A small electric actuator lifts the tow pin of a driverless tractor. Its lower eye hangs in a slot in the frame's hitch plate, between two equal lugs. Design the lug; 40 are needed a year. Heights count from the eye's axis.

- The hitch plate is 8 mm thick, with its top 4 mm above the axis. The slot runs across the vehicle and is 24 mm wide.
- The eye is 20 mm wide. The lugs stand 21 mm apart.
- An M6 bolt, 45 mm long, passes through both lugs and the eye into a locking nut.
- The actuator pushes down with up to 400 N as it lifts, and pulls far less as it lowers.
- The eye's height must come out right without measuring.

Height is what matters here, so the lug sets it by its own shape. It is a plate 24 mm high that drops into the slot, 23.5 mm wide there and 36 mm across its shoulders. The shoulders' undersides lie 4 mm above the hole's centre, and rest on the hitch plate. The lifting force presses them down, so the weld only holds the lug in place.

A lug exactly as wide as the slot has no clearance. If each is cut to ±0.2 mm, such a lug can be 0.4 mm too wide to go in, and its shoulders then don't seat. The 23.5 mm below the shoulders leaves at least 0.1 mm.

Laser-cut 8 mm S235 suits the weld to an equally thick plate. Two lugs and the gap make 37 mm, which leaves 8 mm of the bolt for its nut. The bolt bears on each lug with 200 / (6 × 8) = 4 MPa.

The 6.5 mm hole is drilled after cutting. A pin through both holes keeps the pair in line during welding.

CAD program (CadQuery, mm):

```python
"""Actuator lug. Its shoulders lie on the hitch plate, and set the actuator's height."""

import cadquery as cq

PLATE = 8
ACTUATOR_LUG = 24
LUG_SHOULDER = 6
SLOT_PLAY = 0.5  # below its shoulders the lug is narrower than the slot, so that it drops in and seats
ACTUATOR_LUG_HOLES = [((0, 0), 6.5, "drill")]


def drill(body, holes):
    for point, d, _ in holes:
        body = body.faces(">Z").workplane(origin=(0, 0, 0)).pushPoints([point]).hole(d)
    return body


shoulders = (
    cq.Workplane("XY", origin=(0, PLATE / 2, 0))
    .box(ACTUATOR_LUG + 2 * LUG_SHOULDER, (ACTUATOR_LUG - PLATE) / 2, PLATE, centered=(True, False, False))
)
lug = (
    cq.Workplane("XY")
    .rect(ACTUATOR_LUG - SLOT_PLAY, ACTUATOR_LUG)
    .extrude(PLATE)
    .union(shoulders)
)
lug = drill(lug, ACTUATOR_LUG_HOLES)

result = lug
```
